We need the piece that closes the back of a truck body and still lets the lifting frame through. Datum: x from the centre line, z from the floor.

It fits inside a 3 mm housing whose inner face is upright at x ±397 to z 292, leans in on a 1,047 radius through 21°, runs straight for 42, and turns on a 97 radius into a flat roof at z 769. Below z 216 the skirt's inside is at ±394, down to z 40. The deck (z 280 to 300) and the roof plate (z 757 to 769) butt against its front.

The lifting frame moves in its plane: a bar to x ±325 that rises to z 255, and two ribs with pins that can float out to ±155 and rise to z 637. Keep 25 mm finger room above both.

Two electrical panels of under 5 kg hang on its front by M6 screws: x −172 and −366 at z 316, −172 and −296 at z 630; 178 and 366 at z 316, 178 and 268 at z 704. 200 a year.

Everything here lies in one plane, so a single laser-cut sheet does it, with no bends. I take 8 mm S235: the panels weigh little, but a tapped M6 hole then has 8 mm of thread and needs no nut behind it. It is welded to housing, deck and roof plate and so ties them together at the back.

The outline follows the housing's inside, and below z 216 it narrows to the skirt. The opening is stepped. Up to z 280 it is 670 wide, 10 mm clear of the bar on each side and 25 above it. Over that it narrows to 320, which leaves 5 mm beside a pin that has floated right out, and ends at z 668, 31 above the ribs. The narrow part leaves full-width steel on both sides for the panels. The opening's upper corners are rounded, 8 mm low down and 12 at the top.

The part in build123d (millimetres):

```python
"""Rear wall, drawn lying flat: y here is the height above the floor, the brief's z. The back lies on z = 0 and the front, which takes the panels, on z = 8."""

import math
from build123d import *

def sin(angle):
    return math.sin(math.radians(angle))


def cos(angle):
    return math.cos(math.radians(angle))


THIN = 3
MEDIUM = 8
HALF = 400
ROOF_Z = 772
SKIRT_Z0, SKIRT_Z1, SKIRT_T = 40, 216, 6
WAIST_Z, FLANK_R, FLANK_TURN, SHOULDER_R = 292, 1050, 21, 100
FLANK_LAND = (ROOF_Z - WAIST_Z - FLANK_R * sin(FLANK_TURN) - SHOULDER_R * (1 - sin(FLANK_TURN))) / cos(FLANK_TURN)
ROOF_HALF = HALF - FLANK_R * (1 - cos(FLANK_TURN)) - FLANK_LAND * sin(FLANK_TURN) - SHOULDER_R * cos(FLANK_TURN)
DECK_Z0 = 280
WALL_LOW_HALF, WALL_HIGH_HALF, WALL_OPEN_Z = 335, 160, 668  # a finger gap and more is left over the raised ribs, and 5 beside a rib pin with all its float taken up
POWER_SCREWS = [(178, 316), (366, 316), (178, 704), (268, 704)]
SIGNAL_SCREWS = [(-172, 316), (-366, 316), (-172, 630), (-296, 630)]


def outline(*corners, plane=Plane.XY):
    """A polygon through (x, y) or, with a rounded corner, (x, y, radius)."""
    with BuildSketch(plane) as sketch:
        Polygon(*[c[:2] for c in corners], align=None)
        for x, y, radius in (c for c in corners if len(c) > 2):
            fillet(sketch.vertices().sort_by_distance((x, y, 0))[0], radius)
    return sketch.sketch


def mirrored(*corners):
    """The corners of a right half, and those of the left."""
    return [*corners, *[(-c[0], *c[1:]) for c in corners[::-1]]]


def walk(steps, t, start=(0, 0), heading=0):
    """Where each step of a bent strip begins, and where the last ends. A step is a length, or (inside radius, angle); the metal lies to the left."""
    marks = [Location((*start, 0), heading)]
    for step in steps:
        if isinstance(step, tuple):
            radius = step[0] + t if step[1] > 0 else -step[0]
            marks.append(marks[-1] * Location((radius * sin(step[1]), radius * (1 - cos(step[1])), 0), step[1]))
        else:
            marks.append(marks[-1] * Pos(step, 0))
    return marks


def strip_side(strip, depth):
    """The edges along a bent strip, at that depth in the metal."""
    marks, edges = walk(*strip), []
    for step, a, b in zip(strip[0], marks, marks[1:]):
        p, q = (a * Pos(0, depth)).position, (b * Pos(0, depth)).position
        edges.append(Edge.make_tangent_arc(p, a.x_axis.direction, q) if isinstance(step, tuple) else Edge.make_line(p, q))
    return edges


def within(strip):
    """All that a bent strip encloses."""
    edges = strip_side(strip, strip[1])
    return Face(Wire([*edges, Edge.make_line(edges[-1] @ 1, edges[0] @ 0)]))


FLANK = [WAIST_Z - SKIRT_Z1, (FLANK_R - THIN, FLANK_TURN), FLANK_LAND, (SHOULDER_R - THIN, 90 - FLANK_TURN)]
HOUSING = [*FLANK, 2 * ROOF_HALF, *FLANK[::-1]], THIN, (HALF, SKIRT_Z1), 90

with BuildPart() as wall:
    with BuildSketch():
        add(within(HOUSING))
        add(outline(*mirrored((HALF - SKIRT_T, SKIRT_Z0), (HALF - SKIRT_T, SKIRT_Z1))))
        add(outline(*mirrored((WALL_LOW_HALF, 0), (WALL_LOW_HALF, DECK_Z0, 8), (WALL_HIGH_HALF, DECK_Z0), (WALL_HIGH_HALF, WALL_OPEN_Z, 12))), mode=Mode.SUBTRACT)
    extrude(amount=MEDIUM)
    with Locations(*SIGNAL_SCREWS, *POWER_SCREWS):
        Hole(6 / 2)

result = wall.part
```
